Hold a 3.2 kg battery down on a tray, and carry a circuit board above it. The battery is 84 mm wide, 220 mm long and 80 mm high, with a 3 mm rubber pad of 50 x 150 mm stuck on top. It must not shift when the vehicle is stood on its nose or rolled over; count on twice its weight, 63 N, in any direction.

Take the battery's centre on the tray floor as the datum, with y along it. M5 threads wait under the floor at x = ±56, y = -20 and 75. The board is 76 x 156 mm, centred over the battery, with M3 clearance holes at x = ±33, y = ±73; its underside belongs 94.4 mm above the floor. The space is dry. We build 30 a year.

One folded sheet does both jobs. I use 1.5 mm 5052, which folds on a 1.5 mm inside radius without cracking, cut by laser.

It is a hat 170 mm long. Its sides stand 0.5 mm off the battery, and its feet reach out to x = ±64 to take the four M5 screws. The top's underside lies 82.4 mm above the floor, to squeeze the pad from 3 to 2.4 mm and grip the battery without a tight height tolerance. A solid rubber pad won't allow that: a fifth off its height takes at least 0.6 MPa, or 4.5 kN over 50 x 150 mm, and the 1.5 mm top bows up instead. So the pad must be changed to soft closed-cell EPDM sponge of the same size, which takes about 0.02 MPa, or 150 N, still more than the 63 N.

A 44 mm wide tongue at each end folds down 20 mm, 0.3 mm off the battery's end. Even if all 63 N acted at the tab's tip, 19 mm down, bending would be 63 × 19 / 16.5 = 73 MPa, against about 190 MPa yield.

Four 4.2 mm holes in the top take press-in M3 standoffs. With 12 mm standoffs flush with the underside, the board lands at 94.4 mm.

CAD program (build123d, mm):

```python
"""Battery strap. A hat over the battery, with a tab at each end of it.
The origin is 52.5 mm above the tray floor, over the battery's centre."""

import math
from build123d import *

CLEARANCE = {3: 3.4, 4: 4.5, 5: 5.5, 6: 6.6, 8: 9}
CORNERS = ((1, 1), (-1, 1), (-1, -1), (1, -1))
TRAY_T = 2.5
TRAY_FLOOR_Z = -55
FRONT_TRAY_LEN = 290
RUNNER_X = 56
RUNNER_SCREW_YS = (-145, -50)
BATTERY_H = 80
BATTERY_LEN = 220
BATTERY_MID = 165
PAD_SQUEEZED = 2.4
STRAP_T, STRAP_LEN, STRAP_FOOT_X, STRAP_HALF, STRAP_TAB_W, STRAP_TAB_H = 1.5, 170, 64, 42.5, 44, 20
STRAP_TOP_Z = TRAY_FLOOR_Z + TRAY_T + BATTERY_H + PAD_SQUEEZED + STRAP_T
CONTROL_BOARD = (76, 156)
BOARD_HOLE_INSET = 5


def frame(origin, z_dir, x_dir=None):
    return Location(Plane(origin, x_dir=x_dir, z_dir=z_dir))


def outline(points):
    """A closed face through (a, b) points; (a, b, r) is reached by an arc of radius r, clockwise if r is positive."""
    edges = []
    for start, end in zip(points, [*points[1:], points[0][:2]]):
        a, b = Vector(*start[:2]), Vector(*end[:2])
        if a == b:
            continue
        if len(end) == 2:
            edges.append(Edge.make_line(a, b))
        else:
            rise = abs(end[2]) - math.sqrt(end[2] ** 2 - (b - a).length ** 2 / 4)
            left = Vector(0, 0, 1).cross(b - a).normalized()
            edges.append(Edge.make_three_point_arc(a, (a + b) / 2 + left * math.copysign(rise, end[2]), b))
    return Face(Wire(edges))


def hole(at, along, d, depth, **more):
    return dict(at=tuple(at), along=tuple(along), d=d, depth=depth, **more)


def drill(holes):
    """Takes the holes out of the piece that is being built; a depth is that of the full diameter."""
    tools = []
    for h in holes:
        r, depth = h.get("ream", h["d"]) / 2, h["depth"]
        wall = [(r, depth), (0, depth + 0.6 * r)]
        if "tap" in h:
            wall = [(h["tap"] / 2, 0), (h["tap"] / 2, h["tap_depth"]), (r, h["tap_depth"]), *wall]
        elif "countersink" in h:
            wall = [(h["countersink"] / 2, 0), (r, h["countersink"] / 2 - r), *wall]
        elif "counterbore" in h:
            wide, deep = h["counterbore"]
            wall = [(wide / 2, 0), (wide / 2, deep), (r, deep), *wall]
        else:
            wall = [(r, 0), *wall]
        section = Plane.XZ * outline([(0, -0.2), (wall[0][0], -0.2), *wall[1:]] if wall[0][0] == wall[1][0] else [(0, -0.2), (wall[0][0], -0.2), *wall])
        tools.append(frame(h["at"], h["along"]) * Solid.revolve(section, 360, Axis.Z))
    if tools:
        add(tools, mode=Mode.SUBTRACT)


def corner_holes(size):
    return [(sx * (size[0] / 2 - BOARD_HOLE_INSET), sy * (size[1] / 2 - BOARD_HOLE_INSET)) for sx, sy in CORNERS]


DOWN = (0, 0, -1)
FLOOR_TOP = TRAY_FLOOR_Z + TRAY_T


def sledge_screws(tray_len):
    return [(s * RUNNER_X, tray_len + y) for y in RUNNER_SCREW_YS for s in (1, -1)]


def strip(points, t):
    """The section of a bent strip along the middle line through points; the bends have an inside radius of t."""
    with BuildSketch() as section:
        with BuildLine():
            FilletPolyline(*points, radius=1.5 * t)
        trace(line_width=t)
    return section.sketch


STRAP_FOOT_HOLES = [hole((x, y - BATTERY_MID, FLOOR_TOP + STRAP_T), DOWN, CLEARANCE[5], STRAP_T) for x, y in sledge_screws(FRONT_TRAY_LEN)]
STRAP_TOP_HOLES = [hole((x, y, STRAP_TOP_Z), DOWN, 4.2, STRAP_T) for x, y in corner_holes(CONTROL_BOARD)]
STRAP_END = BATTERY_LEN / 2 + 0.3

x, y, foot, top, tip = STRAP_HALF + STRAP_T / 2, STRAP_END + STRAP_T / 2, FLOOR_TOP + STRAP_T / 2, STRAP_TOP_Z - STRAP_T / 2, STRAP_TOP_Z - STRAP_TAB_H
with BuildPart() as strap:
    extrude(Plane.XZ * strip([(-STRAP_FOOT_X, foot), (-x, foot), (-x, top), (x, top), (x, foot), (STRAP_FOOT_X, foot)], STRAP_T), STRAP_LEN / 2, both=True)
    extrude(Plane.YZ * strip([(-y, tip), (-y, top), (y, top), (y, tip)], STRAP_T), STRAP_TAB_W / 2, both=True)
    drill(STRAP_FOOT_HOLES + STRAP_TOP_HOLES)

result = strap.part
```
